Inside the pump, resist flows from the inlet union to the pump head through this tube. The union is fixed in the port panel and the head stands on the chassis, so their distance varies from pump to pump. That error must not load the soft noses.

Put zero at the root of the union's nose, x into the pump, y toward the far cover, z up. The head's nose has its root at (41.6, 0, -8.5) mm and faces the union. Both noses are 5 mm in diameter and 6 mm long, then taper at 45°. Each takes an M8 nut, 13 mm wide, that reaches from 7.5 mm behind the root to 9 mm beyond; it must draw back clear of the thread while the tube goes on. The far cover is at y = 30 mm.

The pump draws up to 50 cP resist with at most 30 kPa of suction. Resist and PGMEA may touch no metal or rubber. 800 pumps a year, one tube each.

The noses face each other only 41.6 mm apart, and the flares take 7 mm at each end. A direct tube would be short and stiff, would push on both noses when the distance is off, and would leave too little room for both nuts to draw back. So the tube makes one full turn sideways, which flexes instead.

It is 4 x 3 mm PFA, heat-bent with four bends of 9 mm radius. The loop's middle line reaches 24.5 mm to the side, which leaves 3.5 mm between tube and cover. It drops 8.5 mm on the way, so the tube passes under itself with 4.5 mm between the walls.

The ends are straight for 22 and 24 mm. That gives each nut 13 mm of straight tube to draw back on, and 7.5 is enough to clear the thread. The nuts go on before the ends are flared to 5 mm inside.

The 3 mm bore costs little suction: over 0.12 m, 1 ml/s of 50 cP resist loses about 3 kPa of the 30.

The part in FreeCAD (millimetres):

```python
"""Inlet tube."""

import math

import FreeCAD as App
import Part
from FreeCAD import Vector

SHEET, COVER = 1.5, 1
INLET = (-1, 42)
BAR_T = 6
PANEL_X = COVER + BAR_T
TUBE_D, TUBE_WALL, TUBE_BEND = 4, 0.5, 9
NOSE_D = 5
FLARE = 6
FLARE_CONE = 1
FLARE_WALL = 0.4  # flaring thins the tube, which shrinks back tight on its nose
NUT_BACK = 7.5
TAKE_UP = 0.2
NOSE_REACH = NUT_BACK + TAKE_UP  # from the face that a nose stands on, the union's collar or the head's side, to the nose's root
COLLAR = 2.5
HEAD_X = 106
HEAD_Z = 65
HEAD_W = 76
INLET_VALVE_Y = -31.5
LOOP_X, LOOP_Y, LOOP_Z = (50, 27), 23.5, HEAD_Z + INLET_VALVE_Y  # one turn of the inlet tube takes up every error of length
INLET_TUBE = [(PANEL_X + SHEET + COLLAR + NOSE_REACH, *INLET), (LOOP_X[0], *INLET), (LOOP_X[0], LOOP_Y, INLET[1]), (LOOP_X[1], LOOP_Y, LOOP_Z),
              (LOOP_X[1], INLET[0], LOOP_Z), (HEAD_X - HEAD_W / 2 - NOSE_REACH, INLET[0], LOOP_Z)]


def half_section(*corners):
    """The face of a turned shape, as (radius, z) corners."""
    return Part.Face(Part.makePolygon([Vector(r, 0, z) for r, z in corners + corners[:1]]))


def tube_ends(points):
    """The place of each flare's mouth, with z pointing into the tube."""
    return [App.Placement(a, App.Rotation(Vector(0, 0, 1), b - a)) for a, b in (points[:2], points[:-3:-1])]


def bent_path(points, radius):
    """The wire through the points, with an arc in each of its square corners."""
    edges = []
    start = points[0]
    for before, corner, after in zip(points, points[1:], points[2:]):
        back = (before - corner).normalize() * radius
        ahead = (after - corner).normalize() * radius
        middle = corner + (back + ahead) * (1 - math.sqrt(0.5))
        edges.append(Part.LineSegment(start, corner + back).toShape())
        edges.append(Part.Arc(corner + back, middle, corner + ahead).toShape())
        start = corner + ahead
    edges.append(Part.LineSegment(start, points[-1]).toShape())
    return Part.Wire(edges)


points = [Vector(*at) - Vector(*INLET_TUBE[0]) for at in INLET_TUBE]
bore, cone = TUBE_D / 2 - TUBE_WALL, FLARE + FLARE_CONE
flare = half_section((NOSE_D / 2, 0), (NOSE_D / 2 + FLARE_WALL, 0), (NOSE_D / 2 + FLARE_WALL, FLARE),
                     (TUBE_D / 2, cone), (bore, cone), (NOSE_D / 2, FLARE)).revolve(Vector(0, 0, 0), Vector(0, 0, 1), 360)
ends = tube_ends(points)
necks = [end.multVec(Vector(0, 0, cone)) for end in ends]

path = bent_path([necks[0], *points[1:-1], necks[1]], TUBE_BEND)
outside, inside = [
    path.makePipeShell([Part.Wire(Part.Circle(necks[0], points[1] - points[0], radius).toShape())], True, False)
    for radius in (TUBE_D / 2, bore)
]
tube = outside.cut(inside)

result = tube.fuse([flare.transformed(end.toMatrix()) for end in ends]).removeSplitter()
Part.show(result)
```
